At the end of a robot arm, this piece links the last joint's bearing to the tool flange and houses a circuit board. Measured outward from the bearing's face, a 70 mm lip seal runs on it between 0.8 and 4.8 mm, the joint's fixed housing ends at 5.4 mm, and the 84 mm tool flange starts at 40 mm. The bearing has a 19 mm centring bore, eight M4 threads on 38 mm and a hole for a 4 mm dowel. The flange has a 66 mm pilot, eight M3 screws on 75 mm and a hole for a 3 mm pin. The 62 mm board stands on three M2.5 posts on 52 mm, its wires come through the centre, and an M12 socket and an M12 button face outward. To set the joint's zero, a stepped 3 mm blade is laid across the seam, in a notch of the fixed housing and one of this piece. Peak torque is 57 N·m, protection IP54; 800 are made a year.

Nearly every interface is round and on one axis, so the housing is turned from 6061 bar. A casting would need the same faces machined and a tool besides.

The bearing end has a 19 mm pilot, a contact face and a 70 mm land for the seal. The part needs hard anodising, with pilot, 66 mm bore, dowel holes, notch and threads masked, because bare aluminium would wear under the lip. A coat 0.05 mm thick grows by half of that on each side and so narrows a hole by 0.05 mm, but the flange has only 0.04 mm of play and the blade 0.03 mm. Eight M4 pass through the 10 mm web to the bearing; at peak each holds 57 / (8 × 0.019) = 375 N.

The room inside is 66 mm wide, which clears the board and takes the flange's pilot. The wall is 9 mm thick, so the M3 threads on 75 mm run down its middle. Flats for socket and button leave 7.5 mm for their M12 threads. A shallow rebate at the open end holds an O-ring. A notch 3.03 mm wide in the outside takes a 3 mm blade for setting the joint's zero.

CAD program (CadQuery, mm):

```python
"""Tool housing. z = 0 is the shoulder next to the joint's fixed housing; the bearing's face is at z = 6, and the tool flange lies toward -z."""

import cadquery as cq

PILOT_PLAY = 0.04  # comes off the spigot
PIN_PRESS = 0.02
PIN_PLAY = 0.03
CLOCK_PIN = (3, 6)
LEAD_IN = 0.5
BLIND_THREAD = 7
PITCH = {2: 0.4, 2.5: 0.45, 3: 0.5, 4: 0.7, 5: 0.8, 6: 1, 8: 1.25}
CLEAR = {2: 2.4, 2.5: 2.9, 3: 3.4, 4: 4.5, 5: 5.5, 6: 6.6, 8: 9}

NOTCH_W = CLOCK_PIN[0] + PIN_PLAY
ZERO_NOTCH_L, ZERO_NOTCH_DEPTH = 5, 1.5
THIN_ROOM = 0.8
LAND_LEAD = (1.4, 1.2)  # off the diameter, and length: leads an output seal's lip on
FLANGE_DOWEL = (4, 10)
DOWEL_OUT = 3
PILOT_LENGTH = 2.5
POST_M = 2.5
POST_THREAD = 6
POST_START = 60
BOARD_HOLE, BOARD_PCD = 10, 52

SEAL_BORE = 70
OUTPUT_Z = 6  # face of the crossed roller bearing's inner ring
RACE_D = 54
OUTPUT_PCD = 38
OUTPUT_SCREW = (4, 12)
HOLLOW_COLLAR = 19

TOOL_D, TOOL_ROOM_D, TOOL_SEAL_D, TOOL_WEB = 84, 66, 68.8, 4
TOOL_BODY = 34
TOOL_PCD = 75
TOOL_SCREW = (3, 10)
TOOL_PORT_Z, TOOL_PORT_X, TOOL_PORT_SPOT, TOOL_PORT_THREAD = -23, 40.5, 17, (12, 1, 7)
TOOL_SOCKET_ANGLE = 45  # a plug has room between the air fittings of the gripper beyond the tool flange
TOOL_BUTTON_ANGLE = 180


def holes(pcd, count, start, z, d, depth):
    """Drills on a bolt circle, from z upward; a negative depth goes down."""
    return (
        cq.Workplane("XY", origin=(0, 0, z))
        .polarArray(pcd / 2, start, 360, count)
        .circle(d / 2)
        .extrude(depth)
    )


def tapped_holes(pcd, count, start, z, m, depth):
    """A blind tapped hole: the tap drill runs three pitches on."""
    thread = holes(pcd, count, start, z, m, depth)
    return thread.union(holes(pcd, count, start, z, m - PITCH[m], depth + 3 * PITCH[m]))


def port(angle):
    """A spot face and a hole through the wall."""
    plane = cq.Workplane("YZ", origin=(TOOL_PORT_X, 0, TOOL_PORT_Z))
    spot = plane.circle(TOOL_PORT_SPOT / 2).extrude(3)
    bore = plane.circle(TOOL_PORT_THREAD[0] / 2).extrude(-10)
    return spot.union(bore).rotate((0, 0, 0), (0, 0, 1), angle)


bore_r = BOARD_HOLE / 2
room_r = TOOL_ROOM_D / 2
outer_r = TOOL_D / 2
land_r = SEAL_BORE / 2
contact_r = (RACE_D - 3) / 2
pilot_r = (HOLLOW_COLLAR - PILOT_PLAY) / 2
top = OUTPUT_Z + PILOT_LENGTH
land_end = OUTPUT_Z - 0.5

housing = (
    cq.Workplane("XZ")
    .moveTo(bore_r + LEAD_IN, -TOOL_WEB)
    .lineTo(room_r - 2, -TOOL_WEB)
    .tangentArcPoint((room_r, -TOOL_WEB - 2), relative=False)
    .polyline(
        [
            (room_r, THIN_ROOM - TOOL_BODY),
            (TOOL_SEAL_D / 2, THIN_ROOM - TOOL_BODY),
            (TOOL_SEAL_D / 2, -TOOL_BODY),
            (outer_r - 0.3, -TOOL_BODY),
            (outer_r, 0.3 - TOOL_BODY),
            (outer_r, -1),
            (outer_r - 1, 0),
            # seal land, contact face, pilot and cable hole
            (land_r, 0),
            (land_r, land_end - LAND_LEAD[1]),
            (land_r - LAND_LEAD[0] / 2, land_end),
            (contact_r, land_end),
            (contact_r - 0.5, OUTPUT_Z),
            (pilot_r, OUTPUT_Z),
            (pilot_r, top - LEAD_IN),
            (pilot_r - LEAD_IN, top),
            (bore_r + LEAD_IN, top),
            (bore_r, top - LEAD_IN),
            (bore_r, LEAD_IN - TOOL_WEB),
        ],
        includeCurrent=True,
    )
    .close()
    .revolve(360, (0, 0), (0, 1))
)

zero_notch = (
    cq.Workplane("YZ", origin=(-outer_r, 0, 0))
    .slot2D(2 * ZERO_NOTCH_L, NOTCH_W, 90)
    .extrude(ZERO_NOTCH_DEPTH, both=True)
)

result = (
    housing
    .cut(holes(OUTPUT_PCD, 8, 22.5, -TOOL_WEB, CLEAR[OUTPUT_SCREW[0]], TOOL_WEB + OUTPUT_Z))
    .cut(tapped_holes(BOARD_PCD, 3, POST_START, -TOOL_WEB, POST_M, POST_THREAD))
    .cut(tapped_holes(TOOL_PCD, 8, 22.5, -TOOL_BODY, TOOL_SCREW[0], BLIND_THREAD))
    .cut(holes(OUTPUT_PCD, 1, 180, OUTPUT_Z, FLANGE_DOWEL[0] - PIN_PRESS, -(DOWEL_OUT + 0.5)))
    .cut(holes(TOOL_PCD, 1, 270, -TOOL_BODY, CLOCK_PIN[0] - PIN_PRESS, CLOCK_PIN[1] - DOWEL_OUT))
    .cut(port(TOOL_SOCKET_ANGLE))
    .cut(port(TOOL_BUTTON_ANGLE))
    .cut(zero_notch)
)
```
